We need a cover for the open ends of a shaft bearing on the outside of a breaker's frame, to keep dust out and grease in. There are two on each breaker, 3,000 a year.

Measure from the outer face of the side plate. The bearing housing has a 26 mm bore, with a groove 27 mm in diameter from 2.4 to 4.4 mm deep. The bearing starts 4.8 mm down and the shaft's end lies 5 mm down; neither may be touched. The housing's 32 mm seat in the plate should be hidden too. Outside, the cover may stand up to 5 mm proud.

It carries no load but must stay on through the shock of 10,000 operations. It goes on by hand, without tools, after the bearing.

Pushing on by hand and holding in a groove means a snap fit, and 3,000 a year pays for a small mould. HDPE is soft enough for the snap. The barb is 26.7 mm across and must squeeze through a 26 mm bore, about 0.35 mm a side, or 2.7% of its radius.

The skirt is 4.4 mm deep, which leaves 0.4 mm to the bearing. Its wall is about 1.3 mm thick, and two slits 2 mm wide let it close as it goes in. Behind the barb a short, steep face catches the groove's edge; the long slope in front leads it in.

The disc is 50 mm across, so it hides the 32 mm seat. It is 2 mm thick in the middle and falls away to a thin edge.

The part in build123d (millimetres):

```python
"""Shaft cap."""

import math
from build123d import *

CUP_TIGHT = 0.018
CAP_GROOVE = (2.4, 4.4)
NEEDLE_OD = 26
TOP = Plane.XY
FRONT = Plane.XZ
ADD = Mode.ADD
CUT = Mode.SUBTRACT


def outline(*corners):
    """A closed sketch of straights; a corner (u, v, radius) is rounded."""
    points = [Vector(*tuple(c)[:2]) for c in corners]
    ends, arcs = [], []
    for k, (c, p) in enumerate(zip(corners, points)):
        radius = (*c, 0)[2]
        back, on = (points[k - 1] - p).normalized(), (points[(k + 1) % len(points)] - p).normalized()
        half = math.radians(back.get_angle(on)) / 2
        ends.append((p + back * (radius / math.tan(half)), p + on * (radius / math.tan(half))))
        if radius:
            arcs.append((ends[-1][0], p + (back + on).normalized() * (radius / math.sin(half) - radius), ends[-1][1]))
    with BuildSketch() as sketch:
        with BuildLine():
            for arc in arcs:
                ThreePointArc(*arc)
            for (_, a), (b, _) in zip(ends, ends[1:] + ends[:1]):
                if (b - a).length > 1e-6:
                    Line(a, b)
        make_face()
    return sketch.sketch


def oblong(u, v, radius=0):
    return outline((u[0], v[0], radius), (u[1], v[0], radius), (u[1], v[1], radius), (u[0], v[1], radius))


def pad(sketch, start, end, plane=TOP, mode=ADD, draft=0):
    """Extrudes a sketch between two values of the coordinate that is square to its plane."""
    way = sum(plane.z_dir)
    extrude(plane.offset(start * way) * sketch, amount=abs(end - start), dir=plane.z_dir * math.copysign(1, way * (end - start)), taper=draft, mode=mode)


def turn(*corners, at=Location(), mode=ADD):
    """Revolves a half section of corners (radius, height) about z of the place given."""
    revolve(at * (FRONT * outline(*corners)), Axis.Z.located(at), mode=mode)


bore, catch, tip = (NEEDLE_OD - CUP_TIGHT) / 2, -CAP_GROOVE[0] - 0.1, -CAP_GROOVE[1]
with BuildPart() as cap:
    turn((0, 0), (bore - 1.4, 0), (bore - 1.3, tip), (bore - 0.4, tip), (bore + 0.35, catch - 0.2), (bore - 0.1, catch), (bore - 0.1, 0), (25, 0.15), (24.9, 1.1, 0.7), (16, 2, 40), (0, 2))
    for slit in PolarLocations(bore, 2, 90):
        pad(slit * oblong((-2, 2), (-1, 1)), -0.3, tip, mode=CUT, draft=-1)

result = cap.part
```
